- Two side walls join the pump of a pipetting head to its back plate, and tie the pump's lower plate to its upper one.
- Datum: pump's centre, top of the lower plate.
- Lower plate at height 0, upper plate at 100; both have M5 holes at x = ±79, y = -24 and 14. The lower one also has a 3 mm dowel hole at y = -5.
- Back plate: face at y = 40, M5 holes at heights 12, 50, 88, dowel hole at 69. The other pump plates stop at y = 39.5.
- Between the walls a plate reaching x = ±72 moves up and down. Outside, the cover begins at ±93.5.
- Left wall, inner face: optical sensor at y = 0, height 62, M3 holes 19 mm apart, lead going outwards.
- Load: 650 N up on each wall at y = 0.
- 300 a year.

Each wall carries 650 N at 40 mm from the back plate, a moment of 26 N m. On a 10 mm plate, 100 mm high, that is under 2 MPa, and the most loaded of the three rear screws sees about 220 N. So the thickness is set by the threads: 10 mm leaves 2.5 mm on either side of an M5 in the edge. It also leaves 2 mm to the moving plate inside.

I mill the wall from aluminium plate and finish its edges in one set-up, since they set the pump square. The rear edge runs to y = 40, half a millimetre past the other plates, so only the two cheeks touch the back plate.

The edge threads are 17 mm deep. Dowel seats in the rear and lower edges fix the position, and the screws only clamp.

Both cheeks are the same part. Each has the sensor's two M3 threads and an eased 12 mm hole for its lead, though only the left one uses them.

The model, in CadQuery:

```python
"""Cheek, lying flat: x is the brief's y, y is its height, and z runs through the thickness."""

import cadquery as cq


def row(count, pitch, middle=0):
    return [middle + (k - (count - 1) / 2) * pitch for k in range(count)]


TAPPED = {2.5: 8, 3: 10, 4: 12, 5: 17}  # depth of blind holes
PRESS = 0.02
DOWEL_D, DOWEL_L, FLAG_IN = 3, 12, 4.5  # the same pin locates plates and breaks the plunger sensor's beam
SENSOR_PITCH = 19
LEAD_HOLE = 12
LEAD_MOUTH = 14
PLATE_T = 10
BACK_Y = 40
PUMP_FRONT = -36
BLOCK_Z = 281
BLOCK_H = 45
SEAL_Z = BLOCK_Z + BLOCK_H
STROKE, BLOW_OUT, EJECT, DRAWN = 30, 2, 7, 20
SEAL_T = 12
RETAINER_T = 5
DRIVE_T = 12
CHEEK_H = 100
PLUNGER = (-DRAWN - BLOW_OUT - EJECT, STROKE - DRAWN)
CHEEK_Z = SEAL_Z + SEAL_T
RETAINER_Z = CHEEK_Z - PLUNGER[0]
DRIVE_Z = RETAINER_Z + RETAINER_T
POST_Z = DRIVE_Z + DRIVE_T
CHEEK_YS = (-24, 14)
PUMP_ZS = row(3, 38, CHEEK_Z + CHEEK_H / 2)
CHEEK_DOWEL_Y, CHEEK_DOWEL_Z = sum(CHEEK_YS) / 2, sum(PUMP_ZS[1:]) / 2
PLUNGER_SENSOR_Z = POST_Z + PLUNGER[1] + 6

# Heights on the standing plate are counted from its own origin.
sensor_y = PLUNGER_SENSOR_Z - CHEEK_Z

top = cq.Workplane("XY", origin=(0, 0, PLATE_T))
bottom = cq.Workplane("YX")
right = cq.Workplane("YZ", origin=(BACK_Y, 0, PLATE_T / 2))
front = cq.Workplane("XZ", origin=(0, 0, PLATE_T / 2))
back = cq.Workplane("ZX", origin=(0, CHEEK_H, PLATE_T / 2))

cheek = (
    cq.Workplane("XY", origin=(PUMP_FRONT, 0, 0))
    .box(BACK_Y - PUMP_FRONT, CHEEK_H, PLATE_T, centered=False)
    # Hole for cables through the plate, with both edges eased
    .copyWorkplane(top)
    .pushPoints([(0, sensor_y)])
    .cskHole(LEAD_HOLE, LEAD_MOUTH, 90)
    .copyWorkplane(bottom)
    .pushPoints([(sensor_y, 0)])
    .cskHole(LEAD_HOLE, LEAD_MOUTH, 90)
    # Plunger sensor
    .copyWorkplane(top)
    .pushPoints([(x, sensor_y) for x in row(2, SENSOR_PITCH)])
    .hole(3)
    # Threads and dowel seat toward the back plate
    .copyWorkplane(right)
    .pushPoints([(z - CHEEK_Z, 0) for z in PUMP_ZS])
    .hole(5, TAPPED[5])
    .copyWorkplane(right)
    .pushPoints([(CHEEK_DOWEL_Z - CHEEK_Z, 0)])
    .hole(DOWEL_D - PRESS, DOWEL_L - FLAG_IN + 1)
    # Threads and dowel seat in the ends
    .copyWorkplane(front)
    .pushPoints([(CHEEK_DOWEL_Y, 0)])
    .hole(DOWEL_D - PRESS, DOWEL_L - FLAG_IN + 1)
    .copyWorkplane(front)
    .pushPoints([(x, 0) for x in CHEEK_YS])
    .hole(5, TAPPED[5])
    .copyWorkplane(back)
    .pushPoints([(0, x) for x in CHEEK_YS])
    .hole(5, TAPPED[5])
)

result = cheek
```
